A quadcopter lands on the undersides of its four motor arms. Each tip needs a replaceable shoe that takes the knocks and covers the motor's screw heads.

Measured from the rotor axis, outward along the arm:
- The arm is 6 mm thick. Its tip is 14.5 mm wide at -24, about 26 at -5.5, 22.5 at 0, 26 at 6.5 and 7.6 at 34, where it ends with rounded corners. A triangular window runs from 11.5 to about 23, and a 7.6 mm hole lies on the axis. The arm's outer edges are bevelled 0.3 mm, above and below.
- The arm's underside is 5 mm above the ground.
- Four M3 screws come from below on a 16 to 19 mm circle, at 45° to the arm. Their heads are 5.7 mm across and 1.65 mm high.
- A motor up to 35 mm across sits on top.

The shoe must stay on before the motor is fitted, and go on without tools. Grass, grit and hard landings are normal. Soft plastics can't be printed here. 6,000 a year.

Polyurethane takes scraping and stretches over a catch, and 6,000 a year pays for a mould.

The sole fills the 5 mm under the arm. Slots sunk 2.8 mm hide the screw heads 1.15 mm above the ground and leave 2.2 mm of sole under them. The motor screws therefore clamp through soft plastic and need thread lock.

Walls 1.4 to 1.7 mm thick follow the arm's outline, with 0.05 mm of play at the sole. They stay below the arm's top face beside the motor and rise to 12.7 mm only beyond 19.5 mm from the axis, clear of a 35 mm motor. There a 0.75 mm lip catches over the tip; the arm's bevel leaves 0.45 mm of it on the flat. Its 20° lead-in meets the bevel on the arm's lower edge and lets the guard snap on from below, and the same softness lets the lip strip off the mould.

A tongue carries the sole on under the neck. The triangular window and a centre hole go through the sole. The outside leans 3° and the cavity 0.6°, for release, and the bottom edge is bevelled.

The part in build123d (millimetres):

```python
"""Motor guard. Snaps over the arm's tip from below; the owner's motor screws then pass through its sole."""

import math
from build123d import *

SOLE = 5
ARM_T = 6
M3_CLEAR = 3.2
HEAD_SEAT = 6.2
DRAFT, CORE_DRAFT = 1, 0.6  # the polyurethane pieces are moulded, not printed
NECK = 7.25
PAD_EDGE = [(-24, NECK, 25), (-5.5, 13.2, 3), (0, 11, 3), (6.5, 13.2, 3), (34, 3.8, 4.5)]
PAD_WINDOW = [(11.5, -4.3, 1.3), (28, 0, 1.8), (11.5, 4.3, 1.3)]
MOTOR_CIRCLES = (16, 19)
MOTOR_BORE = 7.6
GUARD_WALL, GUARD_PLAY, GUARD_H, GUARD_DRAFT, GUARD_HEEL = 1.9, 0.05, 12.7, 3, 0.8
GUARD_LIP, GUARD_LEAD = 0.75, 20  # catch over the arm's tip and its lead-in
GUARD_RIM = [(-17, SOLE), (-5.5, 8.6), (17.5, 10.6), (19.5, GUARD_H), (40, GUARD_H)]
GUARD_SIDE = [(-16.7, 0), *GUARD_RIM, (40, 0)]
GUARD_TONGUE = [(-22.8, 5), (-21.5, 7.8), (-15, 9)]  # the sole runs on under the neck
GUARD_SINK = 2.8  # for the motor screws' heads


def anticlockwise(corners):
    area = sum(a[0] * b[1] - b[0] * a[1] for a, b in zip(corners, [*corners[1:], corners[0]]))
    return list(corners if area > 0 else corners[::-1])


def grown(corners, by):
    """The outline with each side moved outward by so much."""
    corners, out = anticlockwise(corners), []
    for before, at, after in zip([corners[-1], *corners], corners, [*corners[1:], corners[0]]):
        a, b = ((Vector(q[:2]) - Vector(p[:2])).normalized() for p, q in ((before, at), (at, after)))
        shift = (a + b).cross(Vector(0, 0, 1)) * (by / (1 + a.dot(b)))
        out.append((at[0] + shift.X, at[1] + shift.Y, *[r + math.copysign(1, a.cross(b).Z) * by for r in at[2:]]))
    return out


def profile(corners, plane=Plane.XY):
    """A sketch through corners (u, v) or (u, v, radius)."""
    corners = anticlockwise(corners)
    with BuildSketch(plane) as sketch:
        Polygon(*[c[:2] for c in corners], align=None)
        for radius in sorted({c[2] for c in corners if len(c) > 2}):
            places = [c[:2] for c in corners if c[2:] == (radius,)]
            fillet([v for v in sketch.vertices() if any(math.dist((v.X, v.Y), p) < 1e-4 for p in places)], radius)
    return sketch.sketch


def drafted(corners, plane, length, angle=DRAFT):
    """The two sections of a prism that narrows by angle on its way from plane."""
    return [profile(corners, plane), profile(grown(corners, -abs(length) * math.tan(math.radians(angle))), plane.offset(length))]


def motor_pad(edge=PAD_EDGE):
    return [*[(u, -v, *r) for u, v, *r in edge], *reversed(edge)]


def motor_slots(width, plane=Plane.XY):
    with BuildSketch(plane) as slots:
        with PolarLocations(sum(MOTOR_CIRCLES) / 4, 4, start_angle=45):
            SlotCenterToCenter((MOTOR_CIRCLES[1] - MOTOR_CIRCLES[0]) / 2, width)
    return slots.sketch


pad, sole = motor_pad([PAD_EDGE[0][:2], *PAD_EDGE[1:]]), Plane.XY.offset(SOLE)
foot = GUARD_WALL - (GUARD_H - GUARD_HEEL) * math.tan(math.radians(GUARD_DRAFT))
with BuildPart() as guard:
    loft([profile(grown(pad, wall), Plane.XY.offset(z)) for wall, z in ((foot - GUARD_HEEL, 0), (foot, GUARD_HEEL), (GUARD_WALL, GUARD_H))], ruled=True)
    extrude(profile(GUARD_SIDE, Plane.XZ), 20, both=True, mode=Mode.INTERSECT)
    loft(drafted(motor_pad(GUARD_TONGUE), sole, -SOLE), ruled=True)
    loft(drafted(grown(pad, GUARD_PLAY), sole, ARM_T + GUARD_PLAY, -CORE_DRAFT), ruled=True, mode=Mode.SUBTRACT)
    loft(drafted(grown(pad, -GUARD_LIP), sole.offset(ARM_T), GUARD_H - SOLE - ARM_T, -GUARD_LEAD), ruled=True, mode=Mode.SUBTRACT)
    loft(drafted(PAD_WINDOW, sole, -SOLE, -DRAFT), ruled=True, mode=Mode.SUBTRACT)
    extrude(motor_slots(HEAD_SEAT), GUARD_SINK, mode=Mode.SUBTRACT)
    extrude(motor_slots(M3_CLEAR), SOLE, mode=Mode.SUBTRACT)
    with BuildSketch():
        Circle(MOTOR_BORE / 2)
    extrude(amount=SOLE, taper=DRAFT, mode=Mode.SUBTRACT)

result = guard.part
```
